Carrier for the drive of a robot's vertical axis, so that the drive can be built on the bench and lowered into the base whole.

- Datum: the base's ledge and the axis. The ledge is open inside 136 mm, bored to 158 outside, and has eight M5 threads on a 148 mm circle, the first 22.5 degrees from the rear.
- A shaft seal, open inside 140 mm, lies 16 mm above the ledge; the heads of the M5 screws must stay below it.
- On top: a reducer with a 90 mm body that hangs through, a 115 mm flange 9 thick, and twelve M4 screws on 102 mm.
- Underneath: two blocks, 45 × 12 mm, that carry the motor. They stand across the radius at 56 mm, 57 degrees either side of the rear, each with two M4 screws 12 mm apart, from below.
- Loads: 137 N m of torque, about 170 N m of tilting, and the motor's heat, which should reach the base. 300 a year.

I start from the height: 16 mm from ledge to seal, less 5 for M5 heads. A 10 mm plate leaves 1 mm over them, and gives the M4 threads 7 to 9 mm of grip in aluminium.

All the seats are round and share one axis, so the part is turned from a sawn disc of 6061, then drilled and tapped. The alloy also leads the motor's heat out to the ledge.

The 90 mm bore centres the reducer. The outside is 0.12 mm under the base's bore, so a heavy, finished drive drops in without jamming.

Torque is no trouble: 137 / 0.074 = 1.85 kN, or 230 N at each of eight M5. The twelve reducer threads and the four for the motor blocks go right through, which is quick to tap. The block threads lie under the reducer's flange, so their screws must end inside the plate.

The model, in build123d:

```python
"""J1 deck."""

import math
from collections import namedtuple
from build123d import *

CENTRE = (0, 0)
PITCH = {3: 0.5, 4: 0.7, 5: 0.8, 6: 1, 8: 1.25, 10: 1, 12: 1}  # M10 and M12 are fine threads
CLEAR = {3: 3.4, 4: 4.5, 5: 5.5, 6: 6.6, 8: 9}
PLAY = 0.04
Reducer = namedtuple("Reducer", "size od flange pcd screw body depth face out_d out_pcd out_n out_screw shaft bore in_d in_pcd tail grams")
HOLLOW_25 = Reducer(25, 115, 9, 102, 4, 90, 27.5, 21, 76, 57, 12, 4, 35, 29, 42, 35.5, 33.5, (1428, 420, 200))
DECK_TOP = 174
DECK_T = 10
DECK_D = 158
DECK_PCD = 148
J1_BLOCK_R = 56
J1_BLOCK_TURN = 57
J1_BLOCK_TAPS = 32
J1_BLOCK_SCREWS = 12


def facing(at, out, x=(1, 0, 0)):
    """A place whose z points out of the work."""
    return Location(Plane(at, x, out))


def above(z, xy=CENTRE):
    return Location((*xy, z))


def below(z, xy=CENTRE):
    return facing((*xy, z), (0, 0, -1))


def up(place, z):
    return place * Pos(0, 0, z)


def over(place):
    """The same place, seen from the other side."""
    return place * Rot(180, 0, 0)


def polar(r, angle):
    return r * math.cos(math.radians(angle)), r * math.sin(math.radians(angle))


def ring(place, pcd, count, start=0):
    return [place * Pos(*polar(pcd / 2, start + 360 * k / count)) for k in range(count)]


def spread(place, points):
    return [place * Pos(*point) for point in points]


def pitch_r(belt, teeth):
    return teeth * belt.pitch / (2 * math.pi)


ORIGIN = Location()
J1_BLOCKS = [Rot(0, 0, s * J1_BLOCK_TURN) * below(DECK_TOP - DECK_T, (J1_BLOCK_R, 0)) * Rot(0, 0, 90 * s) for s in (1, -1)]
J1_POSTS, J1_BLOCK_BOLTS = ([tuple(place.position)[:2] for foot in J1_BLOCKS for place in ring(foot, apart, 2)] for apart in (J1_BLOCK_TAPS, J1_BLOCK_SCREWS))


def meeting(a, p, b, q):
    """The point that lies p from a and q from b, left of the way from a to b."""
    span, way = (b - a).length, (b - a).normalized()
    along = (p * p - q * q + span * span) / (2 * span)
    return a + way * along + Vector(-way.Y, way.X) * math.sqrt(p * p - along * along)


def chain(circles, inset=0.0):
    """The closed outline round a chain of circles, set in by inset."""
    ring = []
    for k, item in enumerate(circles):
        if isinstance(item, tuple):
            ring.append((Vector(item[:2]), item[2] - inset))
        else:
            a, b = (circles[k - 1], circles[(k + 1) % len(circles)])[:: 1 if item > 0 else -1]
            ring.append((meeting(Vector(a[:2]), item - a[2], Vector(b[:2]), item - b[2]), item - inset))
    heads = [math.atan2((b - a).Y, (b - a).X) + math.asin(round((p - q) / (b - a).length, 12)) for (a, p), (b, q) in zip(ring, ring[1:] + ring[:1])]
    touch = lambda k, head: ring[k][0] + Vector(math.sin(head), -math.cos(head)) * ring[k][1]
    edges = []
    for k, (_, r) in enumerate(ring):
        turn = (heads[k] - heads[k - 1]) % math.copysign(2 * math.pi, r)
        edges.append(Edge.make_three_point_arc(*(touch(k, heads[k - 1] + turn * f) for f in (0, 0.5, 1))))
        start, end = touch(k, heads[k]), touch((k + 1) % len(ring), heads[k])
        if (end - start).length > 0.001:
            edges.append(Edge.make_line(start, end))
    return Wire(edges)


def block(x0, x1, y0, y1, z0, z1):
    return Solid.make_box(abs(x1 - x0), abs(y1 - y0), abs(z1 - z0), Plane((min(x0, x1), min(y0, y1), min(z0, z1))))


def peg(place, d, z0, z1, taper=0.0):
    """A round of diameter d at z0 along a place's z, which narrows toward z1 by taper a side."""
    plane = Plane(up(place, z0) if z1 > z0 else over(up(place, z0)))
    length = abs(z1 - z0)
    return Solid.make_cone(d / 2, d / 2 - length * taper, length, plane) if taper else Solid.make_cylinder(d / 2, length, plane)


def spun(points):
    """A profile of (radius, z) turned about z."""
    return Solid.revolve(Face(Wire.make_polygon([(r, 0, z) for r, z in points])), 360, Axis.Z)


def bow(r, width, start, end):
    """The circles of a band with round ends, which curves about the origin from one angle to the other."""
    return [(*polar(r, start), width / 2), (0, 0, r + width / 2), (*polar(r, end), width / 2), (0, 0, width / 2 - r)]


def groove_side(belt, teeth):
    """One side of a pulley's groove on +x: its bottom, the two ends of the flank, the end of the tip's radius and the middle of the land."""
    (depth, root, tip, flare), r = belt.groove, pitch_r(belt, teeth) - belt.land
    along, across = Vector(polar(1, flare)), Vector(polar(1, flare + 90))
    foot = Vector(r - depth + root, 0) + across * root
    head = foot + along * (math.sqrt((r - tip) ** 2 - (foot.dot(across) + tip) ** 2) - foot.dot(along))
    return Vector(r - depth, 0), foot, head, (head + across * tip).normalized() * r, Vector(polar(r, 180 / teeth))


def toothed(belt, teeth):
    """The section of a pulley."""
    bottom, foot, head, crest, land = groove_side(belt, teeth)
    other, step = lambda p: Vector(p.X, -p.Y), 360 / teeth
    with BuildLine(mode=Mode.PRIVATE) as tooth:
        RadiusArc(other(crest), other(head), -belt.groove.tip)
        Line(other(head), other(foot))
        ThreePointArc(other(foot), bottom, foot)
        Line(foot, head)
        RadiusArc(head, crest, -belt.groove.tip)
        ThreePointArc(crest, land, other(crest).rotate(Axis.Z, step))
    return Face(Wire([edge.rotate(Axis.Z, k * step) for k in range(teeth) for edge in tooth.edges()]))


Cut = namedtuple("Cut", "kind name places d depth core", defaults=(0,))
LEAD_IN = 0.5
POINT = math.tan(math.radians(20))  # of a 140 degree drill


def drilled(name, places, d, depth):
    return Cut("drill", name, places, d, depth)


def tapped(name, places, d, depth):
    return Cut("tap", name, places, d, depth)


def tap_drill(cut):
    """Diameter and depth of the hole under a thread."""
    return round(cut.d - PITCH[cut.d] + 0.01, 1), cut.depth + 3 * PITCH[cut.d]


def cutter(cut):
    """What a feature takes away, below z = 0."""
    if cut.kind in ("face", "flanks"):
        return block(-cut.d[0] / 2, cut.d[0] / 2, -cut.d[1] / 2, cut.d[1] / 2, 0, -cut.depth)
    if cut.kind == "teeth":
        return peg(ORIGIN, 2 * pitch_r(*cut.d) + 2, 0, -cut.depth) - Solid.extrude(toothed(*cut.d), (0, 0, -cut.depth))
    if cut.kind == "slot":
        end = (cut.d[0] - cut.d[1]) / 2
        return Solid.extrude(Face(chain([(-end, 0, cut.d[1] / 2), (end, 0, cut.d[1] / 2)])), (0, 0, -cut.depth))
    if cut.kind == "bow":
        return Solid.extrude(Face(chain(bow(*cut.d))), (0, 0, -cut.depth))
    r, z = cut.d / 2, -cut.depth
    if cut.kind == "spigot":
        return spun([(cut.core / 2 - LEAD_IN, 0), (r, 0), (r, z), (cut.core / 2, z), (cut.core / 2, -LEAD_IN)])
    if cut.kind == "seat":
        return spun([(0, 0), (r + LEAD_IN, 0), (r, -LEAD_IN), (r, z), (0, z)])
    if cut.kind == "tap":
        d, depth = tap_drill(cut)
        return spun([(0, 0), (r, 0), (r, z), (d / 2, z), (d / 2, -depth), (0, -depth - d / 2 * POINT)])
    return spun([(0, 0), (r, 0), (r, z), (0, z - r * POINT * (cut.kind == "drill"))])


def machine(cuts):
    """Cuts the features into the part that is being built."""
    for cut in cuts:
        tool = cutter(cut)
        add([tool.moved(place) for place in cut.places], mode=Mode.SUBTRACT)


def lathe_profile(outside, inside, edge=LEAD_IN, mouths=()):
    """The (radius, z) outline of a turned piece. Each side reads z, diameter, z, diameter ... z, with a pair of diameters for a cone.
    Square outer corners are chamfered, but for the ends of a bore whose mouths will be rounded."""
    ends = lambda d: d if isinstance(d, tuple) else (d, d)
    steps = lambda side: list(dict.fromkeys((d / 2, side[k + j]) for k in range(1, len(side), 2) for d, j in zip(ends(side[k]), (-1, 1))))
    sharp, points = [Vector(p) for p in steps(outside) + steps(inside)[::-1]], []
    for before, corner, after in zip(sharp[-1:] + sharp, sharp, sharp[1:] + sharp[:1]):
        a, b = corner - before, after - corner
        size = min(edge, 0.4 * a.length, 0.4 * b.length)
        broken = corner.X > (inside[1] / 2 if mouths else 0) and a.cross(b).Z > 0 and a.dot(b) == 0
        points += [corner - a.normalized() * size, corner + b.normalized() * size] if broken else [corner]
    return [(round(p.X, 3), round(p.Y, 3)) for p in points]


Turned = namedtuple("Turned", "outside inside cuts mouths", defaults=((),))


def deck_plan():
    unit, top = HOLLOW_25, above(DECK_T)
    return Turned([0, DECK_D - 3 * PLAY, DECK_T], [0, unit.body, DECK_T], [
        drilled("screws into the base", ring(top, DECK_PCD, 8, 22.5), CLEAR[5], DECK_T + 1),
        tapped("reducer screws", ring(top, unit.pcd, 12), unit.screw, DECK_T + 2),
        tapped("motor blocks", spread(top, J1_BLOCK_BOLTS), 4, DECK_T + 2)])


plan = deck_plan()

with BuildPart() as piece:
    with BuildSketch(Plane.XZ) as profile:
        Polygon(*lathe_profile(plan.outside, plan.inside, mouths=plan.mouths), align=None)
        for radius, z in zip(plan.mouths, plan.inside[::2]):
            fillet(profile.vertices().sort_by_distance((plan.inside[1] / 2, z))[0], radius)
    revolve(axis=Axis.Z)
    machine(plan.cuts)

result = piece.part
```
